Background: a therapy glove bends the index finger by an air drive on its back. This piece is the covering over the knuckle, where the finger's narrow strip leaves the broad back of the hand.

Datum: top surface, on the finger's centre line at the rear edge; x away from the thumb, y to the fingertip.
- Length between its neighbours: 21 mm.
- Behind: the hand's back, level at the top. Away from the thumb it runs on level past x = 12 to the next finger. On the thumb side it turns down at 55° and ends at x = -18.8, 14.5 mm below the top.
- In front: a strip 24 mm wide with sides rolled down at 7 mm radius.
- Thumb side: the web between thumb and finger joins over the first 7 mm.
- Drive feet are sewn on top at both ends. The strip in front pulls with up to 24 N.
- It bends 42° about a line through its middle, skewed 25° to x.
- 20,000 a year, worn on the hand.

This piece is a transition: broad and sloping at the rear, narrow and rolled at the front. Sewing it from panels would put a seam over the knuckle. It is therefore a field of one sheet of 2 mm foam laminate, heat-set over a last and trimmed.

The side away from the thumb starts level with the hand's back and comes down over the first 14 mm to the finger strip's shape, turned down at 7 mm radius. The thumb side turns through only 55° and runs on as a slope, which continues the hand's back.

Rolled down from the rear edge on, the side away from the thumb would lie 7 mm below the level back at x = 12, and one sheet can't step like that. Over 14 mm the fall sets in and runs out gently. It makes the edge there 14% longer, which the foam gives as it is heat-set. The overcast thread along this edge has to rise with it, by 3.5 mm at the rear; that is asked of the seam's designer.

The slope on the thumb side is 14 mm wide at the root and stays so for 7 mm, where the web joins. From there a hollow arc of about 14 mm radius narrows it to 3 mm at the front, measured 0.4 mm under the outside. The arc runs out parallel to the finger, as the next strip's edge does, and the web's pull spreads along the knuckle. The lower edge is bevelled by 0.4 mm along the first 8 mm. Beyond that the knife, which comes down square to the back, leaves an edge that slants through the cloth at 35°: at the front the slope is 2.4 mm wide outside and 5.3 mm inside.

The part in FreeCAD (millimetres):

```python
"""Index strip. Its thumb side flares into the web; the other side starts level with the hand's back."""

import math
import FreeCAD as App
import Part
from FreeCAD import Vector

MOUNT_LENGTH = 7
GROUP_LENGTH = 14
PITCH = MOUNT_LENGTH + GROUP_LENGTH
CLOTH, KNIFE_EDGE = 2, 0.4
BACK_SLOPE, THENAR_SLOPE = 25, 30  # the back falls toward the little finger, the web toward the thumb
STRIP_WIDTH, STRIP_R = 24, 7
STRIP_FLAT = STRIP_WIDTH - 2 * STRIP_R
GUSSET = 14
GUSSET_END = 3
GUSSET_FOOT = 7
ROLL_IN, LEVEL = 14, 0.05  # the side away from the thumb comes down over this length; an arc that falls so little counts as level


def tan(angle):
    return math.tan(math.radians(angle))


RIDGE = BACK_SLOPE + THENAR_SLOPE
WEB = (App.Placement(Vector(-STRIP_FLAT / 2, 0, -STRIP_R), App.Rotation(Vector(0, 1, 0), -RIDGE))
       * App.Placement(Vector(0, 0, STRIP_R), App.Rotation()))  # the thumb's face, seen from the back's


def rounded_points(corners, inset=0.0):
    """A clockwise line through corners (x, z, radius), set in to its right: its start, three points for each arc, its end."""
    points = [Vector(c[0], 0, c[1]) for c in corners]
    outs = [Vector(a.z - b.z, 0, b.x - a.x).normalize() for a, b in zip(points, points[1:])]
    line = [points[0] - outs[0] * inset]
    for point, corner, a, b in zip(points[1:], corners[1:], outs, outs[1:]):
        centre = point - (a + b) * (corner[2] / (1 + a.dot(b)))
        line += [centre + way * (corner[2] - inset) for way in (a, (a + b).normalize(), b)]
    return line + [points[-1] - outs[-1] * inset]


def rounded_edges(corners, inset=0.0):
    p = rounded_points(corners, inset)
    edges = []
    for k in range(0, len(p) - 1, 3):
        if (p[k + 1] - p[k]).Length > 1e-6:
            edges.append(Part.LineSegment(p[k], p[k + 1]).toShape())
        if k + 3 < len(p):
            edges.append(Part.Arc(*p[k + 1:k + 4]).toShape())
    return edges


def band(corners):
    """Section of cloth whose outside follows the corners."""
    outer, inner = rounded_points(corners), rounded_points(corners, CLOTH)
    start, end = [Part.LineSegment(outer[k], inner[k]).toShape() for k in (0, -1)]
    return Part.Wire(rounded_edges(corners) + [end] + rounded_edges(corners, CLOTH)[::-1] + [start])


EDGE_X = STRIP_WIDTH / 2
WEB_FOOT = WEB.multVec(Vector(-GUSSET, 0, 0))
RIDGE_LINE = [(WEB_FOOT.x, WEB_FOOT.z), (-STRIP_FLAT / 2 - STRIP_R * tan(RIDGE / 2), 0, STRIP_R), (0, 0)]


def rolled(line, start, width):
    """A band of cloth along the line, from y = start."""
    return Part.Face(band(line)).translated(Vector(0, start, 0)).extrude(Vector(0, width, 0))


def gusset_edge():
    """An arc that leaves the front edge square and ends at the gusset's foot."""
    across, along = GUSSET - GUSSET_END, PITCH - GUSSET_FOOT
    r = (across ** 2 + along ** 2) / (2 * across)
    half = math.atan2(along, r - across) / 2
    middle = Vector(-GUSSET_END - r + r * math.cos(half), PITCH - r * math.sin(half), 0)
    return Part.Arc(Vector(-GUSSET_END, PITCH, 0), middle, Vector(-GUSSET, GUSSET_FOOT, 0)).toShape()


def gusset_pattern():
    outline = Part.makePolygon([
        Vector(-GUSSET_END, PITCH, 0),
        Vector(0, PITCH, 0),
        Vector(0, 0, 0),
        Vector(-GUSSET, 0, 0),
        Vector(-GUSSET, GUSSET_FOOT, 0),
    ])
    return Part.Face(Part.Wire(outline.Edges + [gusset_edge()]))


def knife_room(slope, start, end, right):
    """What the trimming knife leaves of the thumb's slope and of the back beside it; it comes down square to the back."""
    place = WEB * App.Placement(Vector(0, 0, -KNIFE_EDGE), App.Rotation())
    left = place.Base.x
    back = Part.makeBox(right - left, end - start, 2 * STRIP_WIDTH, Vector(left, start, -STRIP_WIDTH))
    slope = slope.transformed(place.toMatrix())
    above = slope.extrude(Vector(0, 0, STRIP_WIDTH))
    below = slope.extrude(Vector(0, 0, -STRIP_WIDTH))
    return back.multiFuse([above, below]).removeSplitter()


def side_line(fall):
    """From the middle of the top over the side away from the thumb, whose edge lies so far below the top."""
    r = (STRIP_R ** 2 + fall ** 2) / (2 * fall)
    return [(0, 0), (STRIP_FLAT / 2 + r * fall / STRIP_R, 0, r), (EDGE_X, -fall)]


def falling_side():
    """Level with the hand's back at the rear edge; it comes down gently to the finger strip's full roll."""
    falls = [(ROLL_IN * k / 8, STRIP_R * math.sin(math.pi * k / 16) ** 2) for k in range(9)]
    sections = [band(side_line(max(fall, LEVEL))).translated(Vector(0, y, 0))
                for y, fall in [*falls, (PITCH, STRIP_R)]]
    return Part.makeLoft(sections, True, True)


part = rolled(RIDGE_LINE, 0, PITCH)
part = part.makeChamfer(KNIFE_EDGE, [min(part.Edges, key=lambda e: e.CenterOfMass.z)])
part = part.common(knife_room(gusset_pattern(), 0, PITCH, EDGE_X))
part = part.fuse(falling_side()).removeSplitter()

result = part
Part.show(result)
```
